A small towed trailer has a flat box frame made of two 3 mm plywood skins, with their outer faces 71 mm apart. Towards the hitch the skins' edges run straight, 146 mm from the centreline, from 508 to 742 mm ahead of the frame's rear edge. This part closes one of those edges and ties the skins together. The skins' edges can still be cut to suit it. A load of 103 N at the hitch, 793 mm ahead of the rear edge, bends the frame by up to 28 N m where the crank's opening in the skins starts, at 525 mm. Three more walls share that moment. It works outdoors in showers, and ten are needed a year.

The wall is a shear web between two skins, so I make it from the same 3 mm birch plywood, 234 by 71 mm, and laser-cut it. Ten a year pay for no jig, so the joint has to locate the wall by itself.

Each long edge is divided into seven fingers of 33.4 mm. Four stand as tabs, including the two at the ends, and three are cut back by 3 mm. The tabs reach right through the skins and finish flush with their outer faces. I cut the wall's fingers to nominal size and leave the 0.2 mm of play to the skins' notches. The glue then has both the tabs' flanks and the edges between them.

Between the tabs 65 mm of height remains. Even if this wall took the 28 N m alone, it would see 28,000 / (3 × 65² / 6) = 13 MPa, which birch plywood stands. Both ends are plain, as nothing joins there, and the part fits either side.

The model, in CadQuery:

```python
"""Front side, lying flat: x runs forward from its rear end, 508 mm ahead of the frame's rear edge,
y up from the lower skin's outer face, and z through the sheet.
"""

import cadquery as cq

PLY = 3  # set to the measured sheet: slots and fingers follow it
CHASSIS_H = 71
CHASSIS_L = 742
FRONT_START = 508
FRONT_FINGERS = 7
EVEN = 0


def cut_tabs(wall, start, end, count, which, at):
    """Leaves the odd or the even fingers standing as tabs."""
    pitch = (end - start) / count
    gaps = [(start + (k + 0.5) * pitch, at) for k in range(1 - which, count, 2)]
    return wall.cut(cq.Workplane("XY").pushPoints(gaps).rect(pitch, PLY).extrude(PLY))


def chassis_wall(length, fingers):
    """A wall as high as the chassis, with fingers for deck and bottom."""
    wall = cq.Workplane("XY").rect(length, CHASSIS_H, centered=False).extrude(PLY)
    for z in (PLY / 2, CHASSIS_H - PLY / 2):
        wall = cut_tabs(wall, 0, length, fingers, EVEN, z)
    return wall


result = chassis_wall(CHASSIS_L - FRONT_START, FRONT_FINGERS)
```
